Under a heap of 40 to 40.6 mm balls, this part carries single balls round a chamber to a fixed stripper, 70 a minute at 23 rpm, and turns the stirrer above. From the chamber's floor and axis: the chamber's radius is 65 mm; its roof spans heights 41 to 43.5, with a 12 mm centre hole and a 44 mm wide ball opening at radius 42; the 8 mm drive shaft, with a flat 3 mm off axis, ends at 17; the stripper starts 28 mm out and is 18 high; and the stirrer's socket, 10.7 to 10.4 mm across with a flat about 4.1 mm off axis, spans 64.5 to 78, takes a 2.9 mm screw from above, and has ball bays at 17°, 137° and 257° from its flat. The drive gives up to 0.56 N m, anticlockwise from above, and 20,000 parts are needed a year.

Seventy balls a minute at 23 rpm means three pockets. They lie at radius 42 mm, under the opening, and are 46 mm across, so that a 40.6 mm ball drops in freely. Each follows 6° behind the stirrer's bay that fills it.

Acetal lets the balls slide, and the part is injection moulded, hollow from below with 2 mm walls. The arms' lower edge is 19 mm above the floor. That clears the stripper by 1 mm and still meets the ball at its middle, 20 mm up. The curved arm behind each pocket cams the ball out along the stripper; its push, square to the curve, has a lever of 30 to 36 mm about the axis, so the full 0.56 N m is 16 to 19 N there.

A 13 mm hub reaches down over the shaft. Its D-bore grips by 0.08 mm over a 2.8 mm land and opens with draft below it. Above, an 11.6 mm journal runs in the roof's hole, and a post with one flat drives the stirrer and sets its angle.

CAD program (CadQuery, mm):

```python
"""Feed rotor, as it stands in the feeder: its axis is z, and the chamber's floor lies at z = 48.5."""

import math
import cadquery as cq

WALL, RIB = 2.5, 2.0
DRAFT = 1.0
FINE_DRAFT = 0.6
LAND, GRIP = 2.8, 0.08  # the straight part of a moulded press seat, and its interference
PILOT_D = 2.4
SEAM_Z = 46
THROAT_Z = 89.5
PLATE_T = 1.5
FEED_SHAFT_D = 8
FEED_SHAFT_FLAT = 3
FEED_SHAFT_L = 21
ROTOR_TOP, ROTOR_SKIRT_Z, HUB_D, HUB_Z = 88.7, 67.5, 13, 49.5
POCKET_R, POCKET_D, POCKET_LAG = 42, 46, 6  # each pocket follows under the stirrer's bay that fills it
CAM_CENTRE, CAM_TIP = (36, 80), (56, 92)  # radius, and angle behind the pocket
POST_D, POST_FLAT, POST_TOP, JOURNAL_D = 11, 4.3, 126.5, 11.6  # the journal runs in the chamber's roof
ARMS = 3
BAY_CENTRE = (38, 137)


def polar(radius, angle):
    return cq.Vector(radius * math.cos(math.radians(angle)), radius * math.sin(math.radians(angle)))


def lean(height, angle=DRAFT):
    """What a drafted wall gives way over a height."""
    return height * math.tan(math.radians(angle))


PLATE_Z = SEAM_Z - PLATE_T


def peg(d, z0, z1, angle=DRAFT):
    """A boss or a core pin: d across at z0, drafted toward z1."""
    height = abs(z1 - z0)
    base, axis = cq.Vector(0, 0, z0), cq.Vector(0, 0, z1 - z0)
    if angle:
        solid = cq.Solid.makeCone(d / 2, d / 2 - lean(height, angle), height, base, axis)
    else:
        solid = cq.Solid.makeCylinder(d / 2, height, base, axis)
    return cq.Workplane(obj=solid)


def d_peg(d, flat, z0, z1, angle=DRAFT):
    """A peg with a flat on its +x side, drafted like the rest of it."""
    flat_end = flat - lean(abs(z1 - z0), angle)
    keep = (
        cq.Workplane("XZ")
        .polyline([(-d, z0), (flat, z0), (flat_end, z1), (-d, z1)])
        .close()
        .extrude(d, both=True)
    )
    return peg(d, z0, z1, angle).intersect(keep)


def on_circle(centre, radius, toward):
    return centre + (toward - centre).normalized() * radius


def rotor_plan():
    """Each arm is a crescent; the arm behind each pocket cams the ball out along the stripper."""
    lead, pitch, bay_r = BAY_CENTRE[1] - POCKET_LAG, 360 / ARMS, POCKET_D / 2
    plan = cq.Workplane("XY", origin=(0, 0, ROTOR_SKIRT_Z))
    for k in range(ARMS):
        turn = lead + pitch * k
        back = polar(CAM_CENTRE[0], turn - CAM_CENTRE[1])
        next_back = polar(CAM_CENTRE[0], turn - CAM_CENTRE[1] - pitch)
        bay = polar(POCKET_R, turn - pitch)
        last_bay = polar(POCKET_R, turn)
        tip = polar(CAM_TIP[0], turn - CAM_TIP[1])
        back_r = (back - last_bay).Length - bay_r
        start = on_circle(bay, bay_r, next_back)
        tip_out, tip_in = on_circle(back, back_r, tip), on_circle(bay, bay_r, tip)
        plan = (
            plan.moveTo(start.x, start.y)
            .threePointArc(on_circle(bay, bay_r, back), tip_in)
            .lineTo(tip_out.x, tip_out.y)
            .threePointArc(on_circle(back, back_r, back * 2), on_circle(back, back_r, last_bay))
        )
    return plan.close()


def feed_rotor_skin():
    # The post's flat turns the stirrer, and sets the bays to the pockets.
    return (
        rotor_plan()
        .extrude(ROTOR_TOP - ROTOR_SKIRT_Z, taper=DRAFT)
        .union(peg(JOURNAL_D, ROTOR_TOP, THROAT_Z + WALL + 0.5, FINE_DRAFT))
        .union(d_peg(POST_D, POST_FLAT, ROTOR_TOP, POST_TOP, FINE_DRAFT))
        .cut(peg(PILOT_D, POST_TOP, POST_TOP - 9, FINE_DRAFT))  # the cored hole of a thread-forming screw
    )


def make_feed_rotor():
    roof, shaft_top = ROTOR_TOP - RIB, PLATE_Z + FEED_SHAFT_L
    hollow = rotor_plan().offset2D(-RIB, "intersection").extrude(roof - ROTOR_SKIRT_Z, taper=DRAFT)
    rotor = feed_rotor_skin().cut(hollow).union(peg(HUB_D, HUB_Z, roof, -FINE_DRAFT))

    rib_x0, rib_x1, rib_z = HUB_D / 2 - 1, POCKET_R - POCKET_D / 2 - 1, ROTOR_SKIRT_Z + 8
    rib_top = 0.6 + lean(roof - rib_z, FINE_DRAFT)
    rib = (
        cq.Workplane("YZ", origin=(rib_x0, 0, 0))
        .polyline([(-0.6, rib_z), (0.6, rib_z), (rib_top, roof), (-rib_top, roof)])
        .close()
        .extrude(rib_x1 - rib_x0)
    )
    for k in range(ARMS):
        rotor = rotor.union(rib.rotate((0, 0, 0), (0, 0, 1), BAY_CENTRE[1] - POCKET_LAG + 360 / ARMS * k))

    # A press seat: straight for a land at its floor, and opening with draft from there.
    seat_d, seat_flat, land = FEED_SHAFT_D - GRIP, FEED_SHAFT_FLAT - GRIP / 2, shaft_top - LAND
    return (
        rotor.cut(d_peg(seat_d, seat_flat, shaft_top, land, 0))
        .cut(d_peg(seat_d, seat_flat, land, HUB_Z, -FINE_DRAFT))
        .cut(d_peg(FEED_SHAFT_D - 1, FEED_SHAFT_FLAT - 0.5, shaft_top, POST_TOP - 9 - RIB, FINE_DRAFT))
    )


result = make_feed_rotor()
```
